This bracket hangs two suspension arms, left and right, under the deck of a small robot. Take the deck's underside at the axle's centre as datum, X forward, Y left.

The deck offers four M3 holes on a 20 mm circle, on the X and Y directions. The arms pivot about lines parallel to X at y = ±12.5, z = -24, and swing from 5.3° below level to 17.3° above. Each arm brings a ball bearing at its front and rear; the bearings' outer faces are 32.6 mm apart. Bore is 3 mm for an M3 screw. The inner ring is 4.3 mm across and is all that may be touched; the shield round it, out to 6.2 mm, lies 0.3 mm deeper. The arms' ends are rounded to 10 mm radius.

In a hard turn each arm pushes 10 N along X and loads each bearing with 26 N across and 12 N up or down. Stay within 15 mm below the pivots, for ground clearance. Two tension springs also join the arms across the axle, with their 3.6 mm coils at x = ±17.5; with both arms fully up, the coils' tops rise to 5.9 mm below the pivots, and nothing may touch them. Grit is normal. We use 15,000 a year.

A U of 2 mm 5052-H32 holds both ends of both arms in one piece, and 15,000 a year suit a progressive die. The legs are 33.8 mm apart inside: the 32.6 mm over the bearings, two collars of 0.5 mm, and 0.1 mm of play a side to slide the arm in.

The collars are drawn inward from the 3.2 mm pivot holes, which saves four loose washers a bracket. They are 5.2 mm across, wider than the inner ring, but the sunk shield stays clear of them.

Each leg widens from 33 mm at the web to 44 mm at the foot, which puts 6.7 mm of metal outside each pivot hole. It ends 5 mm below the pivots, which leaves 0.9 mm over the tension springs at their highest. With both arms pushing 10 N the same way on one leg, its top sees 20 N x 23 mm / 22 mm³ = 21 MPa, far below yield. Each leg also has a 10 mm round hole. The sides of the U stay open for the arms.

CAD program (CadQuery, mm):

```python
"""Pivot bracket."""

from math import cos, radians, sin
import cadquery as cq

T = 2
BEND_R = 2
M3_CLEAR = 3.4
PIVOT_Y = 12.5
PIVOT_DROP = 24  # the pivot under the lower deck
BOLT_CIRCLE = 20  # four screws hold each pivot bracket
BEARING_BORE = 3
FLANGE_T = 0.8
PIVOT_HOLE, COLLAR_H = BEARING_BORE + 0.2, 0.5
PIVOT_PLAY = 0.1  # a side, to slide the arm in; its cheeks spring that far with 2 N as the screws are tightened
ARM_IN = 13.5  # half the room between the cheeks
BEARING_FACE = ARM_IN + T + FLANGE_T
BRACKET_IN = BEARING_FACE + PIVOT_PLAY + COLLAR_H
BRACKET_W, BRACKET_FOOT, BRACKET_BELOW, BRACKET_R = 33, 44, 5, 5
BRACKET_HOLE_D, BRACKET_HOLE_DROP = 10, 11.5


def polar(r, angle):
    return r * cos(radians(angle)), r * sin(radians(angle))


def bend_section(x, y):
    """A right-angled bend about (x, y), in the quarter toward +X and +Y."""
    def at(r, angle):
        dx, dy = polar(r, angle)
        return x + dx, y + dy

    return (
        cq.Workplane("XZ")
        .moveTo(*at(BEND_R + T, 90))
        .threePointArc(at(BEND_R + T, 45), at(BEND_R + T, 0))
        .lineTo(*at(BEND_R, 0))
        .threePointArc(at(BEND_R, 45), at(BEND_R, 90))
        .close()
    )


def bracket_holes():
    return [polar(BOLT_CIRCLE / 2, 90 * k) for k in range(4)]


def bracket_flange_outline():
    """A flange of the pivot bracket, below its bend, from the deck's underside."""
    top, foot = -T - BEND_R, -PIVOT_DROP - BRACKET_BELOW
    return (
        cq.Sketch()
        .polygon([
            (-BRACKET_W / 2, top),
            (-BRACKET_FOOT / 2, foot),
            (BRACKET_FOOT / 2, foot),
            (BRACKET_W / 2, top),
            (-BRACKET_W / 2, top),
        ])
        .vertices("<Y")
        .fillet(BRACKET_R)
        .reset()
        .push([(0, -BRACKET_HOLE_DROP)])
        .circle(BRACKET_HOLE_D / 2, mode="s")
        .reset()
        .push(pivots)
        .circle(PIVOT_HOLE / 2, mode="s")
        .reset()
    )


pivots = [(-PIVOT_Y, -PIVOT_DROP), (PIVOT_Y, -PIVOT_DROP)]

bend = bend_section(BRACKET_IN - BEND_R, -T - BEND_R).extrude(BRACKET_W / 2, both=True)
flange = (
    cq.Workplane("YZ", origin=(BRACKET_IN, 0, 0))
    .placeSketch(bracket_flange_outline())
    .extrude(T)
)
collars = (  # drawn inward from the pivot holes
    cq.Workplane("YZ", origin=(BRACKET_IN, 0, 0))
    .pushPoints(pivots)
    .circle((PIVOT_HOLE + T) / 2)
    .circle(PIVOT_HOLE / 2)
    .extrude(-COLLAR_H)
)
side = bend.union(flange).union(collars)

web = (
    cq.Workplane("XY")
    .rect(2 * (BRACKET_IN - BEND_R), BRACKET_W)
    .pushPoints(bracket_holes())
    .circle(M3_CLEAR / 2)
    .extrude(-T)
)

result = web.union(side).union(side.mirror("YZ"))
```
